Inside the rear wall of a kettle, one part carries the lid's hinge, anchors the handle and leads steam to the cut-off switch. x runs rearward from the jug's axis, y sideways, z up from the worktop; mm.

- Wall: inner face at x 58.8, z 200, with 5.7 mm holes at y ±9. ST2.9 x 13 screws come from outside, heads at x 64.5.
- Handle: two sockets for 5.6 mm spigots, to x 61.2; 80 N upward.
- Lid: two arms, y 5 to 9.4 each side, on a 3 x 25 mm pin, one end knurled to 3.15 mm, at x 47, z 219.5. Its spring gives 105 Nmm; one leg pushes rearward at x 52, z 210.
- Steam: enters above the spout's lip (z 220.5) and under the shoulder (z 225); leaves at y 0, z 200. Drain at y 12, z 191.5.
- Seal pad: y -15.5 to 23.5, z 187.5 to 206.5, 0.8 thick inside a 1.2 wide rim of 1.6; the rim is to be squeezed 25%.
- Enters through an 80.7 mm mouth.
- Steam and boiling splashes; 200,000 a year.

The load stays on while the part is hot, so I choose glass-filled polypropylene, PP-GF30, moulded along the screws' direction.

Two spigots pass through the wall into the handle. Each has about 20 mm² of plastic round its screw hole, so 80 N shears them at 80 / 40 = 2 N/mm². The bosses behind them rest directly on the steel. That fixes the seal's gap at 1.2 mm, whatever the screws' torque, and squeezes the pad's 1.6 mm rim by 25%.

Two ears about 3 mm thick stand just outside the lid's arms. Their 2.98 mm holes fit the pin closely, and its knurled end, 0.17 mm oversize, bites into one ear and holds it. A small ledge between them backs the spring's leg.

Steam enters a 6 mm upright flue at z 222, 1.5 mm above the spout's lip, so an overfilled jug runs over at the spout first. The flue leads to a chamber 5 mm deep in the back, which passes under one screw to the port and also reaches the drain.

CAD program (CadQuery, mm):

```python
"""Hinge bracket. Lies on its gasket inside the rear wall and carries the lid's hinge, the bosses for the handle's screws and the steam duct:
a flue whose mouth is under the jug's shoulder, and a chamber in the back that leads from the flue to the port."""

from math import cos, radians, sin, tan
import cadquery as cq

SHEET, WALL, PLAY, DRAFT = 0.5, 2, 0.2, 1  # steel, plastics, running play, degrees
PILOT = 2.3
BOSS = 6.4
SHELL_R, SHELL_Z, LEAN = 80, 25, 3.2
SIDE = ((SHELL_R, SHELL_Z), 90 + LEAN, ((1855, 4.4), (202, 16.3), (6, 66.1)))
PORT_Z = 200
SCREW_Y = 9
SPIGOT_D = 5.6
SPOUT_TOP = 220.5
SEAT_X = 64.5
HINGE_X = 47
HINGE_Z = 219.5
PIN_L = 25
PIN_HOLE = 2.98
KNUCKLE = 3
ARM_Y = 5
ARM_T = 4.4
EAR_T, BRACKET_TOP, BRACKET_BOSS, SPIGOT_X = 3.2, 215, 49, 61.2
TORSION_WIRE, TORSION_R = 1, 2.55
TORSION_WAY, TORSION_LEG = 103, 10.5
FLUE_D, FLUE_R, FLUE_Y, FLUE_FOOT, FLUE_TOP = 6, 45.6, 17, 197, SPOUT_TOP + 1.5  # the jug runs over at the spout first
DUCT, DUCT_DEPTH, DUCT_T = ((-4.5, 20.5), (190, 203)), 5, 1.5
GASKET = ((-15.5, 23.5), (187.5, 206.5))
GASKET_GAP = 1.2


def taper(d, at, way, length, draft=DRAFT):
    """A round boss or core pin, d across at its start, that narrows along its way."""
    return cq.Solid.makeCone(d / 2, d / 2 - length * tan(radians(draft)), length, cq.Vector(*at), cq.Vector(*way))


def jug(off=0):
    """The jug's solid form, off from the shell's outside; far inside, the shoulder's arc has shrunk away."""
    (r, z), heading, arcs = SIDE
    way = radians(heading)
    r, z = r + off * sin(way), z - off * cos(way)
    profile = cq.Workplane("YZ").moveTo(0, 0).lineTo(r, 0).lineTo(r, z)
    for size, turn in arcs:
        radius = size + off
        if radius <= 0:
            continue
        centre_r, centre_z = r - radius * sin(way), z + radius * cos(way)
        middle, end = way + radians(turn) / 2, way + radians(turn)
        r, z = centre_r + radius * sin(end), centre_z - radius * cos(end)
        profile = profile.threePointArc((centre_r + radius * sin(middle), centre_z - radius * cos(middle)), (r, z))
        way = end
    return profile.lineTo(0, z).close().revolve(360, (0, 0, 0), (0, 1, 0))


def patch(outline, grow=0, corner=3, depth=35):
    """A prism along x over the rear wall, which has that outline at the wall and narrows into the jug."""
    (y0, y1), (z0, z1) = outline
    ends = [
        cq.Sketch()
        .rect(y1 - y0 + 2 * g, z1 - z0 + 2 * g)
        .vertices()
        .fillet(corner + g)
        .moved(cq.Location((0, 0, x)))
        for x, g in ((0, grow), (-depth, grow - depth * tan(radians(0.6))))
    ]
    return cq.Workplane("YZ", origin=(SEAT_X, (y0 + y1) / 2, (z0 + z1) / 2)).placeSketch(*ends).loft()


EAR_Y = ARM_Y + ARM_T + PLAY
FLUE_X = (FLUE_R**2 - FLUE_Y**2) ** 0.5
TORSION_FOOT_X = HINGE_X + TORSION_R * sin(radians(TORSION_WAY)) - TORSION_LEG * cos(radians(TORSION_WAY))
TORSION_FOOT_Z = HINGE_Z - TORSION_R * cos(radians(TORSION_WAY)) - TORSION_LEG * sin(radians(TORSION_WAY))


def flue_bore(beyond=1):
    return taper(FLUE_D, (FLUE_X, FLUE_Y, FLUE_FOOT), (0, 0, 1), FLUE_TOP - FLUE_FOOT + beyond, -0.6)


def duct():
    """The chamber in the bracket's back, which passes under a screw, with the passage to the flue's foot."""
    passage = patch(
        ((FLUE_Y - FLUE_D / 2, FLUE_Y + FLUE_D / 2), (FLUE_FOOT - 0.3, DUCT[1][1] + 1.3)), 0, 1, SEAT_X - FLUE_X
    )
    return patch(DUCT, 0, 2).cut(jug(-SHEET - DUCT_DEPTH)).union(passage)


def flue_gap():
    """The room between the upright flue and the leaning wall."""
    wide = 20 + 2 * 20 * tan(radians(DRAFT))
    return (
        cq.Workplane("YZ", origin=(FLUE_X, EAR_Y + EAR_T + 0.9 + 10, GASKET[1][1] + 2.1 + 10))
        .rect(20, 20)
        .workplane(offset=20)
        .rect(wide, wide)
        .loft(ruled=True)
        .cut(cq.Workplane("XY").circle(FLUE_R + FLUE_D / 2 + DUCT_T).extrude(250))
    )


def ears():
    """The two ears that hold the hinge's pin, thicker towards the wall."""
    x0, x1, y = HINGE_X - KNUCKLE, HINGE_X - KNUCKLE + 18, EAR_Y + EAR_T / 2
    t0 = (EAR_T - 0.25) / 2
    t1 = t0 + 18 * tan(radians(0.6))
    slabs = (
        cq.Workplane("XY")
        .polyline([(x0, y - t0), (x1, y - t1), (x1, y + t1), (x0, y + t0)])
        .close()
        .extrude(250)
        .mirror("XZ", union=True)
    )
    side = (
        cq.Workplane("XZ")
        .polyline(
            [
                (HINGE_X - KNUCKLE + 0.3, HINGE_Z - 1),
                (BRACKET_BOSS + 0.5, PORT_Z),
                (BRACKET_BOSS + 12, PORT_Z - 6),
                (HINGE_X + 8, HINGE_Z),
                (HINGE_X + 0.5, HINGE_Z + KNUCKLE - 0.1),
            ]
        )
        .close()
        .extrude(FLUE_Y, both=True)
        .union(cq.Workplane("XZ").center(HINGE_X, HINGE_Z).circle(KNUCKLE).extrude(FLUE_Y, both=True))
    )
    return side.intersect(slabs)


inside = -SHEET - GASKET_GAP
bracket = (
    patch(GASKET, 2)
    .cut(jug(inside - 1.8))
    .union(patch(((-EAR_Y - EAR_T - 1, FLUE_Y), (PORT_Z, BRACKET_TOP)), 0, 1).cut(jug(-SHEET - WALL)))
    .union(patch(DUCT, DUCT_T, 2).cut(jug(-SHEET - DUCT_DEPTH - DUCT_T)))
    .union(
        patch(((EAR_Y + 1.5, FLUE_Y + FLUE_D / 2 + 1.8), (FLUE_FOOT - 1.8, FLUE_TOP + 0.2)), 0, 1).cut(
            cq.Workplane("XY").circle(FLUE_R - FLUE_D / 2 - DUCT_T).extrude(300)
        )
    )
    .union(ears())
    .union(
        cq.Workplane("YZ", origin=(TORSION_FOOT_X + TORSION_WIRE / 2, 0, TORSION_FOOT_Z))
        .rect(2 * ARM_Y + 3, 3)
        .extrude(6)
    )
)

for room in (patch(GASKET, 0.5).cut(jug(inside)), duct(), flue_bore(), flue_gap()):
    bracket = bracket.cut(room)

for side in (-1, 1):
    for way, reach in ((-1, 5), (1, 8)):
        bracket = bracket.union(taper(BOSS + 0.8, (BRACKET_BOSS + 5, side * SCREW_Y, PORT_Z), (way, 0, 0), reach))
bracket = bracket.intersect(jug(-SHEET))

# the two spigots, which pass through the shell into the handle, and the screws' pilot holes
for side in (-1, 1):
    bracket = bracket.union(taper(SPIGOT_D + 0.04, (SPIGOT_X - 5.5, side * SCREW_Y, PORT_Z), (1, 0, 0), 5.5, 0.5))
for side in (-1, 1):
    bracket = bracket.cut(taper(PILOT + 0.2, (SPIGOT_X, side * SCREW_Y, PORT_Z), (-1, 0, 0), 10.6, 0.6))

bracket = bracket.cut(
    cq.Workplane("XZ", origin=(HINGE_X, PIN_L / 2, HINGE_Z)).circle(PIN_HOLE / 2).extrude(2 * PIN_L)
)

result = bracket
```
